Rear body cover of a small ducted-fan drone. It slides on forwards over the finished frame. In mm: x from the centre plane, y aft of the axle, z above the floor plate.

- Floor: M3 screws from below at x ±68, y −30.5 and 60.5. Bay knobs, M3, 9.5 across, at x ±75.5, y 91.
- Bay outline: 162 wide from y −39 to 78, 112 at y 98.
- Sides: axle 13.5 across at z 197; servo ears 54.5 × 20 at y 17.9, z 136.5.
- Nose cover: meets the plane from y −39, z 0 to y −9, z 206.5.
- Sloping back, y 98 to 45: hatch 98 to 60 wide, 17 to 152 up the slope, M3 at (±42.5, 22.5) and (±25, 146.5); fan 30 square, holes 24 apart, at 176.
- Inside: axle clamps, x ±17 to ±27, reach z 205; their rings run from y −8 to 10.2.
- Two controllers shed 7 W each.
- 20 a year.

The axle and servos are in place before the cover goes on, so slots run forward from their openings to the front edge. Without them it couldn't slide over.

Powder-printed PA12, painted, suits 20 a year: the screw lugs, hatch ledge and ears grow with the skin, and no mould is needed. The skin is 1.6 mm thick. It thins to 1 mm over the axle clamps, which would otherwise touch the flat top.

Laps 1.2 mm thick reach 4 mm past the front joint and guide the nose cover. A 2.5 mm ledge lets the hatch lie flush, with bosses behind it for threaded inserts.

Eight gills in each rear corner, 17 × 3.5 mm, open about 910 mm². The fan's own free ring is about 400 mm², so the inlets don't choke it. Five slots form its grille.

CAD program (CadQuery, mm):

```python
"""Shell. The floor plate's top, z 0 in the brief, is at z 79 here."""

import math
import cadquery as cq

SIDES = (-1, 1)  # left, right
SPAN = 1000  # more than the whole part
M3_CLEAR = 3.4
M3_INSERT = 4
BOND = 0.1
TILT_Z = 276
SEAM_Z = 79
TOP_Z = 285.5
CREASE_Z = 156
SIDE_X = 81
TOP_X = 31.5
NOSE_X = 46
NOSE_Y, CHEEK_Y, CREASE_Y, TOP_FRONT_Y, TOP_REAR_Y, HAUNCH_Y = -131, -39, -48, -13, 45, 78
TAIL_X, TAIL_Y = 56, 98
SHELL_WALL = 1.6
EDGE_R = 3.5
CHEEK_TIP = 4
LAP, LAP_T, LAP_ZS, COVER_GAP = 4, 1.2, ((95, 204), (243, 258)), 0.3
EAR_T, EAR_Y, EAR_R, EAR_BLEND = 2.5, -83, 7, 3
KNOBS = [(s * 75.5, y) for y in (-77, 91) for s in SIDES]
KNOB_D = 9.5
KNOB_H = 6
EAR_HOLE = 4
WINDOW, TUBE_HOLE = (56, 21), 14.6  # for a servo, and for the cross tube
HATCH, HATCH_SCREWS, LEDGE = [(49, 17), (30, 152)], [(42.5, 22.5), (25, 146.5)], 2.5  # across, and up the back from the seam
VENT_W, GILL_L, GILL_ZS, GRILLE_PITCH, GRILLE_SLOTS = 3.5, 17, range(105, 155, 7), 5, 5  # air comes in at the rear corners and leaves high in the back
LUG_X, LUG, NOSE_LUG = 68, (18, 12, 8), (57, -70)
STRUT_Y = (-30.5, 60.5)
CLAMP_X = 22
CLAMP_T = 10
CLAMP_R = 8
CLAMP_BACK = 10.2
SERVO_Y = 28
SERVO_Z = 215.5
SERVO_L = 40.4
SERVO_AX = 10.1
SERVO_MID = SERVO_Y + SERVO_AX - SERVO_L / 2
COOLER_PITCH = 24
COOLER_BORE = 27.6
COOLER_UP = 176
LUG_HOLES = [(s * LUG_X, y) for y in STRUT_Y for s in SIDES]
NOSE_HOLES = [(s * NOSE_LUG[0], NOSE_LUG[1]) for s in SIDES]
COOLER_HOLES = [(a * COOLER_PITCH / 2, b * COOLER_PITCH / 2) for a in SIDES for b in SIDES]


def both_sides(half):
    return [*map(tuple, half), *[(-x, y) for x, y, *_ in reversed(half)]]


def level(z):
    return cq.Workplane("XY", origin=(0, 0, z))


def hull(profile, flanks, inset):
    """A side profile, cut on both sides by flat flanks of three corners each."""
    outline = cq.Workplane("YZ", origin=(-2 * SIDE_X, 0, 0)).polyline(profile).close()
    if inset:
        outline = outline.offset2D(-inset, "intersection")
    body = outline.extrude(4 * SIDE_X)
    for corners in flanks:
        for s in SIDES:
            a, b, c = (cq.Vector(s * x, y, z) for x, y, z in corners)
            normal = (b - a).cross(c - a).normalized()
            if normal.x * s < 0:
                normal = normal * -1
            plane = cq.Plane(origin=a - normal * inset, normal=normal)
            body = body.cut(cq.Workplane(plane).rect(SPAN, SPAN).extrude(SPAN))
    return body


def past_seam(start, y):
    """Where the line from start through y at the seam is, 8 beyond the seam."""
    more = 8 / abs(SEAM_Z - start[1])
    return y + (y - start[0]) * more, SEAM_Z + (SEAM_Z - start[1]) * more


def flanks(x, front, rear, z):
    return [((SIDE_X, CHEEK_Y, SEAM_Z), (SIDE_X, HAUNCH_Y, SEAM_Z), (x, front, z)),
            ((SIDE_X, CHEEK_Y, SEAM_Z), (NOSE_X, NOSE_Y, SEAM_Z), (x, front + CHEEK_TIP, z)),
            ((SIDE_X, HAUNCH_Y, SEAM_Z), (TAIL_X, TAIL_Y, SEAM_Z), (x, rear - 5, z))]


def tower(inset):
    crease, rear = (CREASE_Y, CREASE_Z), (TOP_REAR_Y, TOP_Z)
    profile = [past_seam(crease, NOSE_Y), past_seam(rear, TAIL_Y), rear, (TOP_FRONT_Y, TOP_Z), crease]

    def in_crease(edge):
        return abs(edge.Center().x) < 1 and abs(edge.Center().z - CREASE_Z) < 5

    body = hull(profile, flanks(TOP_X, TOP_FRONT_Y, TOP_REAR_Y, TOP_Z), inset)
    body = body.edges().filter(in_crease).fillet(EDGE_R + inset)
    body = body.edges().filter(lambda e: e.Center().z > SEAM_Z and not in_crease(e)).fillet(EDGE_R - inset)
    return body.intersect(level(SEAM_Z).rect(SPAN, SPAN).extrude(SPAN))


def rim():
    """The outline of the seam, with an ear at each corner, carried up past the top."""
    corners = both_sides([(NOSE_X + 1, NOSE_Y - 0.2), (SIDE_X + 0.2, EAR_Y), (SIDE_X + 0.2, TAIL_Y + 0.2)])
    return level(SEAM_Z).polyline(corners).close().extrude(TOP_Z).edges("|Z").fillet(EAR_R)


def upper_fuselage():
    shell = tower(0).union(level(SEAM_Z).rect(4 * SIDE_X, -4 * NOSE_Y).extrude(EAR_T))
    plate_top = shell.faces("|Z").filter(lambda f: abs(f.Center().z - SEAM_Z - EAR_T) < 0.1).val()
    shell = shell.newObject(plate_top.innerWires()[0].Edges()).fillet(EAR_BLEND)
    shell = shell.intersect(rim())
    for s in SIDES:  # blend round the cross tube
        shell = shell.union(cq.Workplane(obj=cq.Solid.makeCone(
            9.4, 8.2, 4.6, cq.Vector(s * (TOP_X + 0.7), 0, TILT_Z), cq.Vector(s, 0, 0))))
    shell = shell.cut(tower(SHELL_WALL))

    # lugs for the screws from the floor
    screws = LUG_HOLES + NOSE_HOLES
    lugs = (
        level(SEAM_Z)
        .pushPoints([(x + math.copysign(4, x), y) for x, y in screws])
        .rect(LUG[0], LUG[1])
        .extrude(LUG[2])
        .intersect(tower(SHELL_WALL / 2))
    )
    shell = (
        shell.union(lugs)
        .cut(level(SEAM_Z).pushPoints(screws).circle(M3_INSERT / 2).extrude(LUG[2]))
        .cut(level(SEAM_Z).pushPoints(KNOBS).circle(EAR_HOLE / 2).extrude(EAR_T + 1))
        .cut(level(SEAM_Z + EAR_T).pushPoints(KNOBS).circle(KNOB_D / 2 + COVER_GAP).extrude(KNOB_H))
    )

    tube = cq.Workplane("YZ", origin=(-SIDE_X, 0, TILT_Z)).circle(TUBE_HOLE / 2).extrude(2 * SIDE_X)
    window = (
        cq.Workplane("XY", origin=(0, SERVO_MID, SERVO_Z))
        .box(2 * SIDE_X, *WINDOW)
        .edges("|X")
        .fillet(0.8)
    )
    # room over the tube clamps
    clamps = (
        level(TILT_Z)
        .pushPoints([(s * CLAMP_X, 0) for s in SIDES])
        .rect(CLAMP_T + 2, 2 * CLAMP_BACK + 1)
        .extrude(CLAMP_R + 0.5)
    )
    return shell.cut(tube).cut(window).cut(clamps)


def back_plane():
    """The flat back of the tower; it faces aft, and its y runs up the slope from the seam."""
    return cq.Plane(origin=(0, TAIL_Y, SEAM_Z), xDir=(-1, 0, 0), normal=(0, TOP_Z - SEAM_Z, TAIL_Y - TOP_REAR_Y))


def hatch_block(grow, start, depth):
    """The hatch's outline, grown, from start on the back plane's z to depth further in."""
    block = (
        level(start)
        .polyline(both_sides(HATCH))
        .close()
        .offset2D(grow, "intersection")
        .extrude(-depth)
        .edges("|Z")
        .fillet(5 + grow)
    )
    return cq.Workplane(obj=block.val().moved(cq.Location(back_plane())))


def hatch_screws(depth=0):
    return cq.Workplane(back_plane()).workplane(offset=-depth).pushPoints(both_sides(HATCH_SCREWS))


def cooler_place():
    """On the inside of the back."""
    return cq.Workplane(back_plane()).workplane(offset=-SHELL_WALL).center(0, COOLER_UP)


def gills():
    """The planes of the air inlets, up each rear corner of the tower."""
    planes = []
    for s in SIDES:
        foot, corner, top = (cq.Vector(s * x, y, z) for x, y, z in flanks(TOP_X, TOP_FRONT_Y, TOP_REAR_Y, TOP_Z)[-1])
        along, rise = (corner - foot).normalized(), (top - foot) * (1 / (TOP_Z - SEAM_Z))
        planes += [cq.Plane(origin=foot + rise * (z - SEAM_Z) + along * (EDGE_R + GILL_L / 2), xDir=along, normal=along.cross(rise)) for z in GILL_ZS]
    return planes


def joint_plane():
    """The plane through the two edges where the cheeks meet the sides; it faces aft."""
    return cq.Plane(origin=(0, CHEEK_Y, SEAM_Z), xDir=(1, 0, 0), normal=(0, TOP_Z - SEAM_Z, CHEEK_Y - TOP_FRONT_Y - CHEEK_TIP))


shell = upper_fuselage().intersect(cq.Workplane(joint_plane()).rect(SPAN, SPAN).extrude(SPAN))

# From the tube's holes and the servos' windows to the nose, whose tongues fill them.
for y, z, high in ((0, TILT_Z, TUBE_HOLE - 0.2), (SERVO_MID, SERVO_Z, WINDOW[1])):
    shell = shell.cut(cq.Workplane("XY", origin=(0, y - SIDE_X / 2, z)).box(2 * SIDE_X, SIDE_X, high))

# laps that guide the nose
lap_inside = tower(SHELL_WALL + COVER_GAP + LAP_T)
for inset, reach in ((SHELL_WALL - BOND, 0), (SHELL_WALL + COVER_GAP, LAP)):
    slab = cq.Workplane(joint_plane()).workplane(offset=-reach).rect(SPAN, SPAN).extrude(reach + LAP)
    band = tower(inset).intersect(slab)
    for low, high in LAP_ZS:
        lap = band.intersect(level(low).rect(SPAN, SPAN).extrude(high - low)).cut(lap_inside)
        shell = shell.union(lap)

# ledge and bosses for the hatch
shell = (
    shell.union(hatch_block(1.5, -1, SHELL_WALL + 0.5))
    .cut(hatch_block(COVER_GAP, 0, SHELL_WALL))
    .cut(hatch_block(-LEDGE, 0, 3 * SHELL_WALL))
    .union(hatch_screws(SHELL_WALL).circle(M3_INSERT).extrude(-5))
    .cut(hatch_screws(SHELL_WALL).circle(M3_INSERT / 2).extrude(-5))
)

for plane in gills():
    shell = shell.cut(cq.Workplane(plane).slot2D(GILL_L, VENT_W).extrude(2 * SHELL_WALL, both=True))

# the cooler's grille and screw holes
for i in range(GRILLE_SLOTS):
    y = (i - (GRILLE_SLOTS - 1) / 2) * GRILLE_PITCH
    length = 2 * math.sqrt(((COOLER_BORE - VENT_W) / 2) ** 2 - y ** 2) + VENT_W
    shell = shell.cut(cooler_place().center(0, y).slot2D(length, VENT_W).extrude(2 * SHELL_WALL, both=True))
shell = shell.cut(cooler_place().pushPoints(COOLER_HOLES).circle(M3_CLEAR / 2).extrude(2 * SHELL_WALL, both=True))

result = shell
```
